A 40 mm cable sleeve is clamped on the side of a robot's wrist by a bought two-hole saddle, 80 mm long over its feet and 24 mm wide, with M4 screws 66 mm apart into threads through a 4.76 mm steel plate. Farther along the sleeve, 105 mm from the saddle and 70 mm to one side, lies the centre of a pivot cap 122 mm across, whose screw heads stand 12.2 mm above that plate, and the sleeve must not rub on them as the wrist swings. The harness may pull with 200 N; 300 robots a year each need one such support between plate and saddle.

The sleeve's edge overlaps the cap by about 11 mm, so on the bare plate it would chafe on the screw heads. It has to be lifted by more than 12.2 mm.

A piece of 25.4 mm square aluminium bar does that and leaves 13 mm of air. The bar is wider than the 24 mm saddle, and 80 mm long, so both of the saddle's feet rest on it fully.

Two 4.5 mm holes, 66 mm apart, run right through. Two M4 screws, 35 mm long, then hold saddle and block to the plate together, and the block needs no threads. They pass 3 mm of saddle foot and 25.4 mm of block, and the 6.6 mm left fills the plate's thread. It is sawn, drilled in a jig, tumbled to take off the sharp edges, and anodised black against the dust.

The part in build123d (millimetres):

```python
"""Saddle block."""

from collections import namedtuple
from build123d import *

LEAD_IN = 0.8
CORD, GROOVE_WIDE, GROOVE_DEEP = 3, 3.97, 2.3  # an O-ring's cord and its groove, which cut() can make; this block has none
PITCH = {3: 0.5, 4: 0.7, 5: 0.8, 6: 1, 8: 1.25, 10: 1.5, 12: 1.75, 16: 2, 20: 2.5}
TAP_DRILL = {3: 2.5, 4: 3.3, 5: 4.2, 6: 5, 8: 6.8, 10: 8.5, 12: 10.2, 16: 14, 20: 17.5}
CLEAR = {3: 3.4, 4: 4.5, 5: 5.5, 6: 6.6, 8: 9, 10: 11, 12: 13.5, 16: 17.5, 20: 22}
PLASMA_BREAK = 2  # the chamfer round the faces that a plate lists as broken; this block lists none
SADDLE_SCREW = 4
SADDLE_SCREWS = 33
STAND_OFF = 25.4
X, Y, Z = Vector(1, 0, 0), Vector(0, 1, 0), Vector(0, 0, 1)
SUBTRACT = Mode.SUBTRACT


def outline(nodes):
    """A face through corners (x, y), rounded corners (x, y, radius) and arcs ("via", x, y)."""
    points = [node[1:] if node[0] == "via" else node[:2] for node in nodes]
    if sum(a[0] * b[1] - a[1] * b[0] for a, b in zip(points, points[1:] + points[:1])) < 0:
        nodes = nodes[::-1]
    edges, count = [], len(nodes)
    for k, node in enumerate(nodes):
        after = nodes[(k + 1) % count]
        if node[0] == "via":
            edges.append(Edge.make_three_point_arc(nodes[k - 1][:2], node[1:], after[:2]))
        elif after[0] != "via":
            edges.append(Edge.make_line(node[:2], after[:2]))
    face = Face(Wire(edges))
    for x, y, radius in (node for node in nodes if len(node) == 3 and node[0] != "via"):
        face = face.fillet_2d(radius, [face.vertices().sort_by_distance((x, y, 0))[0]])
    return face


def round_face(d, at=(0, 0)):
    return Face(Wire.make_circle(d / 2, Plane((*at, 0))))


def facing(at, way):
    """The place at a point whose z runs along a direction."""
    return Plane(origin=at, z_dir=way, x_dir=X if abs(Vector(way).normalized().X) < 0.9 else Y).location


def spun(profile, at=(0, 0, 0), way=Z):
    """A profile of (radius, height) nodes, revolved."""
    return Solid.revolve(outline(profile).moved(Rot(90, 0, 0)), 360, Axis.Z).moved(facing(at, way))


def block(x0, y0, z0, x1, y1, z1):
    return Solid.make_box(abs(x1 - x0), abs(y1 - y0), abs(z1 - z0), Plane((min(x0, x1), min(y0, y1), min(z0, z1))))


Holes = namedtuple("Holes", "points into d deep kind sink fine cone", defaults=("plain", None, None, None))
Seat = namedtuple("Seat", "at up d deep cored fit", defaults=(0, False))
Flat = namedtuple("Flat", "at up long wide deep")
Groove = namedtuple("Groove", "at up bore")


def drilled(points, into, d, deep, sink=None):
    return Holes([Vector(p) for p in points], into, d, deep, "plain", sink)


def ring(bore, outer, z0, z1):
    return spun([(bore / 2, z0), (outer / 2, z0), (outer / 2, z1), (bore / 2, z1)])


def tap_drill(holes):
    return holes.d - holes.fine if holes.fine else TAP_DRILL[holes.d]


def pilot_depth(holes):
    return holes.deep + 3 * (holes.fine or PITCH[holes.d]) * (holes.kind == "tapped") if "tapped" in holes.kind else holes.deep


def cut(features):
    """Takes a table of seats, flats, grooves and holes out of the piece that is being built. Threads are plain."""
    tools = []
    for f in features.values():
        if isinstance(f, Seat):
            r, lead = f.d / 2, LEAD_IN * f.fit
            mouth = [(r, f.deep - lead), (r + lead, f.deep)] if lead else [(r, f.deep)]
            tools.append(spun([(0, 0), (r, 0), *mouth, (0, f.deep)], f.at, f.up))
        elif isinstance(f, Flat):
            tools.append(block(-f.long / 2, -f.wide / 2, 0, f.long / 2, f.wide / 2, f.deep).moved(facing(f.at, f.up)))
        elif isinstance(f, Groove):
            tools.append(ring(f.bore + CORD - GROOVE_WIDE, f.bore + CORD + GROOVE_WIDE, -GROOVE_DEEP, 0).moved(facing(f.at, f.up)))
        else:
            steps = [(f.sink[0] / 2, -2), (f.sink[0] / 2, f.sink[1]), (f.d / 2, f.sink[1])] if f.sink else [(f.cone / 2, 0), (f.d / 2, (f.cone - f.d) / 2)] if f.cone else [(f.d / 2, 0)]
            steps += [(f.d / 2, f.deep)] + [(tap_drill(f) / 2, z) for z in (f.deep, pilot_depth(f))] if f.kind == "tapped" else [(f.d / 2, f.deep)]
            tools += [spun([(0, steps[0][1]), *steps, (0, steps[-1][1])], p, f.into) for p in f.points]
    add(tools, mode=SUBTRACT)


Plate = namedtuple("Plate", "nodes thick holes windows broken", defaults=({}, (), ()))  # broken: the ways that the faces look whose cut edges are chamfered


def window_face(window):
    """A window is (diameter, middle), or an outline."""
    return round_face(*window) if isinstance(window, tuple) else outline(window)


def corners(x0, y0, x1, y1, radius=0):
    return [(x, y, radius) if radius else (x, y) for x, y in ((x0, y0), (x1, y0), (x1, y1), (x0, y1))]


SADDLE_BLOCK = Plate(corners(-STAND_OFF / 2, -SADDLE_SCREWS - 7, STAND_OFF / 2, SADDLE_SCREWS + 7), STAND_OFF, {"screws": drilled([(0, s * SADDLE_SCREWS, STAND_OFF) for s in (-1, 1)], -Z, CLEAR[SADDLE_SCREW], STAND_OFF)})
piece = SADDLE_BLOCK

with BuildPart() as part:
    extrude(outline(piece.nodes), piece.thick, dir=Z)
    for window in piece.windows:
        extrude(window_face(window), piece.thick, dir=Z, mode=SUBTRACT)
    for up in piece.broken:
        chamfer(part.faces().sort_by(Axis((0, 0, 0), up))[-1].edges(), PLASMA_BREAK)
    if piece.holes:
        cut(piece.holes)

result = part.part
```
